The rotating plug of a gas cock seals and meters natural gas at 18 mbar. Heights run outward from the body's front face. The body's seat is 12 mm wide there and narrows 1:6 over 21 mm. Gas enters axially from behind and leaves by a 3.8 mm side hole at -13.5 mm. An 8 mm spindle ends at +6 mm, with a 2.5 mm cross pin at +8.75 mm; it pushes in 5.5 mm, then turns the plug. A 2.5 mm push pin runs through on the axis, sealed by a 2.5 × 1.5 mm O-ring. A spring 6.5 mm across, on a 7 mm washer at -7.5 mm, presses the plug inward with 4 N or more. The plug opens anticlockwise, seen from the front: off is at 0 degrees, full flame at 90, and at 150 about 28 % must pass a 1.1 mm jet. 20,000 a year.

Free-cutting brass is turned from bar, and the taper is lapped to its seat and greased, so metal on metal seals and friction holds any setting. The plug ends 1.5 mm short of the seat's end, which leaves room to sink with wear.

An 8.1 mm bore takes spindle and spring down to -7.5 mm and leaves a 1.3 mm wall. Below it a 4.9 mm bore squeezes the O-ring's 1.5 mm cord to 1.2 mm, and a cone leads the ring in. A 5 mm bore from behind brings the gas.

Its main port is 2.5 mm. A vee groove runs from it and tapers out, so the flame falls gradually. At low only a 0.6 mm hole is open: 0.28 mm² in series with the jet's 0.95 mm² passes about 28 %.

The cross pin runs in a 2.7 mm slot whose bottom, at +2 mm, ends the 5.5 mm push.

CAD program (CadQuery, mm):

```python
"""Cock plug, drawn at off, with the body's side hole toward +X."""

import math
import cadquery as cq

COCK_TAPER, COCK_SEAT_D, COCK_SEAT_L, PORT_Z = 1 / 6, 12, 21, -13.5
PORT_D, PORT_AT, LOW_D, LOW_AT, GROOVE_R = 2.5, 80, 0.6, 136, 3.95  # from the plug's main port a vee groove tapers out toward its low-flame hole
PUSH = 5.5
PLAY = 0.04  # the plug is lapped to its seat and lies on a film of grease, which is drawn as play
PIN_D = 2.5
PIN_Z = 8.75
SLOT_W = 2.7
PLUG_TOP = 9.5
WELL_Z = -7.5
PUSH_PIN_D = 2.5
SPINDLE_D = 8


def seat_r(z):
    return (COCK_SEAT_D + z * COCK_TAPER) / 2


COCK_PLUG_END = 1.5 - COCK_SEAT_L
COCK_PLUG = [(0, COCK_PLUG_END), (seat_r(COCK_PLUG_END) - PLAY / 2, COCK_PLUG_END), (seat_r(0) - PLAY / 2, 0), (seat_r(0) - PLAY / 2, PLUG_TOP), (0, PLUG_TOP)]
PLUG_BORES = [(SPINDLE_D + 0.1, PLUG_TOP - WELL_Z), (4.9, PLUG_TOP - WELL_Z + 2.3), (PUSH_PIN_D + 0.1, 22)]  # for spindle, O-ring and push pin
LEAD_IN_R = 2.8  # the mouth of the O-ring's bore, a 60 degree cone
LEAD_IN_Z = WELL_Z - LEAD_IN_R / math.tan(math.radians(30))
PLUG_WAY, PLUG_PORTS = (5, 8), [(PORT_AT, PORT_D), (LOW_AT, LOW_D)]
GROOVE_X = GROOVE_R / math.tan(math.radians(PORT_AT))
SLOT_Z = PIN_Z - PIN_D / 2 - PUSH

plug = cq.Workplane("XZ").polyline(COCK_PLUG).close().revolve(360, (0, 0), (0, 1))
for d, depth in PLUG_BORES:
    plug = plug.cut(cq.Workplane("XY", origin=(0, 0, PLUG_TOP)).circle(d / 2).extrude(-depth))

lead_in = (
    cq.Workplane("XZ")
    .polyline([(0, WELL_Z), (LEAD_IN_R, WELL_Z), (0, LEAD_IN_Z)])
    .close()
    .revolve(360, (0, 0), (0, 1))
)
way_d, way_depth = PLUG_WAY
way = cq.Workplane("XY", origin=(0, 0, COCK_PLUG_END)).circle(way_d / 2).extrude(way_depth)
plug = plug.cut(lead_in).cut(way)

for angle, d in PLUG_PORTS:
    port = cq.Workplane("YZ", origin=(0, 0, PORT_Z)).circle(d / 2).extrude(5)
    plug = plug.cut(port.rotate((0, 0, 0), (0, 0, 1), -angle))

groove = (
    cq.Workplane("YZ", origin=(GROOVE_X, 0, 0))
    .polyline([(-GROOVE_R, PORT_Z), (-GROOVE_R - 2, PORT_Z + 2), (-GROOVE_R - 2, PORT_Z - 2)])
    .close()
    .extrude(-6)
)
slot = cq.Workplane("XY", origin=(0, 0, SLOT_Z)).rect(20, SLOT_W).extrude(10)

result = plug.cut(groove).cut(slot)
```
